Where a Ø28 corrugated conduit dives into a robot's hollow arm, something must carry it and hold it against a 500 N snag, in weld spatter. Take the middle of the first pair of threads as datum, with x towards the arm's tunnel and z up from the milled pad, which runs from x = -11 to 63 and is 64 wide: M5 threads 13 mm deep lie at x = 0 and 34, 25 mm either side, the conduit's axis runs along x at z = 26, and the tunnel's mouth is at x = 90, in a half-round end wall of 43 mm radius. The conduit is gripped twice, by a steel band 8 x 0.5 mm at x = 13 and by a bent strap at x = 70 that needs two M5 threads 50 mm apart; each arm has two such places, so 600 a year.

With its axis at 26 and a radius of 14, the conduit rests at z = 12. That makes the bracket a flat block 12 mm thick, milled from 6061-T6 plate and painted. At 600 a year it needs no tooling.

It is 87 mm long and 64 wide, and overhangs the pad by 15 mm to carry the strap at x = 70. The strap's two M5 threads go right through the 12 mm.

The band has to pass under the seated block. Two slots, 12 x 3 mm, lead it down beside the conduit, and a groove 1.5 mm deep in the underside gives it room.

All four fixing screws grip 5 mm of metal. The pair at x = 0 stand on milled ears, the pair at x = 34 in Ø10 counterbores, and their 5 mm heads stay below the conduit's deck. At about 5 kN each and a friction of 0.15 they hold 3 kN, six times the snag.

The model, in CadQuery:

```python
"""Conduit bracket."""

import cadquery as cq

CLEAR = {3: 3.4, 4: 4.5, 5: 5.5, 6: 6.6, 8: 9, 10: 11, 12: 13, 16: 18}
SINK = {3: 6.5, 4: 8, 5: 10, 6: 11, 8: 15, 10: 17, 12: 19}  # counterbores

CONDUIT_D = 28
BRACKET_FOOT, BRACKET_DECK, BRACKET_GAUGE = 5, 12, 50  # heights, and the screws across
BRACKET_ROWS = (0, 34, 70)  # foot screws, deck screws, saddle screws
BRACKET_ENDS, BRACKET_W, BRACKET_EAR = (-9, 78), 64, (24, 22)
BAND_X, BAND, BAND_GROOVE = 13, (8, 0.5), 1.5


def pair(x):
    """The two screws of a row."""
    return [(x, BRACKET_GAUGE / 2), (x, -BRACKET_GAUGE / 2)]


bracket = (
    cq.Workplane("XY")
    .box(BRACKET_ENDS[1] - BRACKET_ENDS[0], BRACKET_W, BRACKET_DECK, centered=(True, True, False))
    .edges("|Z")
    .fillet(9)
    .translate((sum(BRACKET_ENDS) / 2, 0, 0))
)

ears = (
    cq.Workplane("XY", origin=(0, 0, BRACKET_FOOT))
    .pushPoints([(BRACKET_ENDS[0] + 4, way * (BRACKET_GAUGE / 2 + 4)) for way in (1, -1)])
    .rect(*BRACKET_EAR)
    .extrude(BRACKET_DECK - BRACKET_FOOT)
    .edges("|Z")
    .fillet(4)
)

band_slots = (
    cq.Workplane("XY")
    .pushPoints([(BAND_X, way * (CONDUIT_D / 2 + 1.5)) for way in (1, -1)])
    .slot2D(BAND[0] + 4, 3)
    .extrude(BRACKET_DECK)
)

band_groove = (
    cq.Workplane("XY")
    .center(BAND_X, 0)
    .rect(BAND[0] + 6, CONDUIT_D + 10)
    .extrude(BAND_GROOVE)
    .edges("|Z")
    .fillet(3)
)

bracket = bracket.cut(ears).cut(band_slots).cut(band_groove)

# ear screws, deck screws, saddle screws
bracket = (
    bracket.faces(">Z")
    .workplane(origin=(0, 0, 0))
    .pushPoints(pair(BRACKET_ROWS[0]))
    .hole(CLEAR[5])
    .faces(">Z")
    .workplane(origin=(0, 0, 0))
    .pushPoints(pair(BRACKET_ROWS[1]))
    .cboreHole(CLEAR[5], SINK[5], BRACKET_DECK - BRACKET_FOOT)
    .faces(">Z")
    .workplane(origin=(0, 0, 0))
    .pushPoints(pair(BRACKET_ROWS[2]))
    .hole(5)
)

result = bracket
```
